Please design the pinion with its shaft for the rover's steering. It drives a 79-tooth wheel, module 2, 20° pressure angle, 12 mm wide, at 100 mm centres.

Datum is midway between two mounting plates. Flanged plastic bushes of 14 mm bore sit in them, with their flanges' outer faces at -59 and +59 mm. The toothed wheel lies outside, from -94 to -82. Beyond it, a universal joint of 14 mm bore takes the shaft from -100 to at most -116, with a 5 mm cross pin at -108. On the other side an M10 nut and washer keep the shaft in place, and it must still turn freely.

Steering torque peaks at 50 N m and reverses constantly. Dust reaches the teeth. 100 a year.

The 100 mm centres and the mate's 79 teeth leave 21 teeth: 2 x (21 + 79) / 2 = 100. They are 14 mm wide, 1 mm over the wheel at either side, so small errors along the shaft do not matter.

Peak tooth force is 50 / 0.021 = 2.4 kN, for about 300 MPa at the root. The gear overhangs its bush, which is 12 mm long and carries the load about its middle, at -53. There the 14 mm journal bends with 2.53 kN x 35 mm, or 330 MPa. Torsion at the cross pin's hole is about 133 MPa. So gear and shaft are one piece of 42CrMo4 with 750 MPa yield, with no key or joint to loosen.

It is turned, hobbed, induction hardened on the teeth against dust, and ground. A 22 mm collar runs against one flange and the nut's shoulder stands past the other, leaving 0.3 mm of end play.

Where the journal meets that collar, bending is 2.53 kN x 29 mm, or 275 MPa. A sharp corner would at least double it, to 550 MPa, and crack in time, since the steel endures only some 450 MPa when the load keeps reversing. So a 2 mm radius is recessed into the collar's face, from the journal out to 19 mm diameter. That brings the peak down to about 1.5 x 275 = 410 MPa, and the rest of the face still runs flat on the flange.

The model, in CadQuery:

```python
"""Pinion."""

from math import atan2, cos, degrees, radians, sin, tan
import cadquery as cq


def sind(angle):
    return sin(radians(angle))


def cosd(angle):
    return cos(radians(angle))


def tand(angle):
    return tan(radians(angle))


def polar(radius, angle):
    return radius * cosd(angle), radius * sind(angle)


PLATE = 8
LEVER = 12
LEAD_IN, RELIEF = 0.5, 3  # all turned threads have a pitch of 1.5, and end in a relief
TOWER_GAP = 100
TOWER_FACE = TOWER_GAP / 2 + PLATE
MODULE = 2
PINION_TEETH = 21
BACKLASH = 0.1
PINION_D = 14
RECESS_R, RECESS_ROUND, RECESS_CORNER = 9.5, 2, 0.4  # in the collar's face, so that the journal meets it in a radius and the bush's flange still lies flat
SMALL_BUSH = (14, 16, 12, 22, 1)
BUSH_PLAY = 0.04
DISC_FACE = -82
CARDAN_X = -130
CARDAN_HALF = 30
CARDAN_BORE = 16
CARDAN_PIN = 22
CARDAN_PIN_D = 5


def threaded(d, end, shoulder):
    """Part of a half outline: a thread from its chamfered end to the relief at its shoulder."""
    way, root = 1 if shoulder > end else -1, d / 2 - 1.1
    return [(root, end), (d / 2, end + way * 1.1), (d / 2, shoulder - way * RELIEF), (root, shoulder - way * RELIEF), (root, shoulder)]


def gear_outline(teeth, z):
    """Involute teeth, 20 degrees, with a tooth on +x."""
    pitch = MODULE * teeth / 2
    base, root, tip = pitch * cosd(20), pitch - 1.25 * MODULE, pitch + MODULE

    def half_angle(r):
        roll = (max(r, base) ** 2 / base**2 - 1) ** 0.5
        return 90 / teeth + degrees(tand(20) - radians(20) - roll + atan2(roll, 1) - BACKLASH / 2 / pitch)

    start = max(base, root)
    middle_r = (start + tip) / 2 - 0.3
    outline = cq.Workplane("XY", origin=(0, 0, z)).moveTo(*polar(root, -half_angle(root)))
    for k in range(teeth):
        middle = 360 * k / teeth
        if root < base:
            outline = outline.lineTo(*polar(base, middle - half_angle(base)))
        outline = (
            outline
            .threePointArc(polar(middle_r, middle - half_angle(middle_r)), polar(tip, middle - half_angle(tip)))
            .threePointArc(polar(tip, middle), polar(tip, middle + half_angle(tip)))
            .threePointArc(polar(middle_r, middle + half_angle(middle_r)), polar(start, middle + half_angle(start)))
        )
        if root < base:
            outline = outline.lineTo(*polar(root, middle + half_angle(root)))
        outline = outline.threePointArc(
            polar(root, middle + 180 / teeth), polar(root, middle + 360 / teeth - half_angle(root))
        )
    return outline.close()


PINION_FACE = (DISC_FACE - LEVER - 1, DISC_FACE + 1)
PINION_END = CARDAN_X + CARDAN_HALF - CARDAN_BORE + 0.5
PINION_COLLAR, PINION_NECK, PINION_THREAD = -TOWER_FACE - SMALL_BUSH[4] - 0.1, TOWER_FACE + SMALL_BUSH[4] + 0.2, 16

r, collar, neck, top = (PINION_D - BUSH_PLAY) / 2, PINION_COLLAR, PINION_NECK, PINION_NECK + PINION_THREAD
shaft = (
    cq.Workplane("XZ")
    .moveTo(0, PINION_END)
    .lineTo(r - LEAD_IN, PINION_END)
    .lineTo(r, PINION_END + LEAD_IN)
    .lineTo(r, PINION_FACE[0])
    .lineTo(13, PINION_FACE[0])
    .lineTo(13, PINION_FACE[1])
    .lineTo(11, PINION_FACE[1] + 2)
    .lineTo(11, collar)
    .lineTo(RECESS_R, collar)
    .lineTo(RECESS_R, collar - RECESS_ROUND + RECESS_CORNER)
    .tangentArcPoint((RECESS_R - RECESS_CORNER, collar - RECESS_ROUND), relative=False)
    .lineTo(r + RECESS_ROUND, collar - RECESS_ROUND)
    .tangentArcPoint((r, collar), relative=False)
    .lineTo(r, neck - LEAD_IN)
    .lineTo(r - LEAD_IN, neck)
    .polyline([*threaded(10, top, neck)[::-1], (0, top)], includeCurrent=True)  # M10
    .close()
    .revolve(360, (0, 0, 0), (0, 1, 0))
)
gear = gear_outline(PINION_TEETH, PINION_FACE[0]).extrude(PINION_FACE[1] - PINION_FACE[0])
pin_hole = (
    cq.Workplane("YZ", origin=(0, 0, CARDAN_X + CARDAN_PIN))
    .circle(CARDAN_PIN_D / 2)
    .extrude(PINION_D, both=True)
)

result = shaft.union(gear).cut(pin_hole)
```
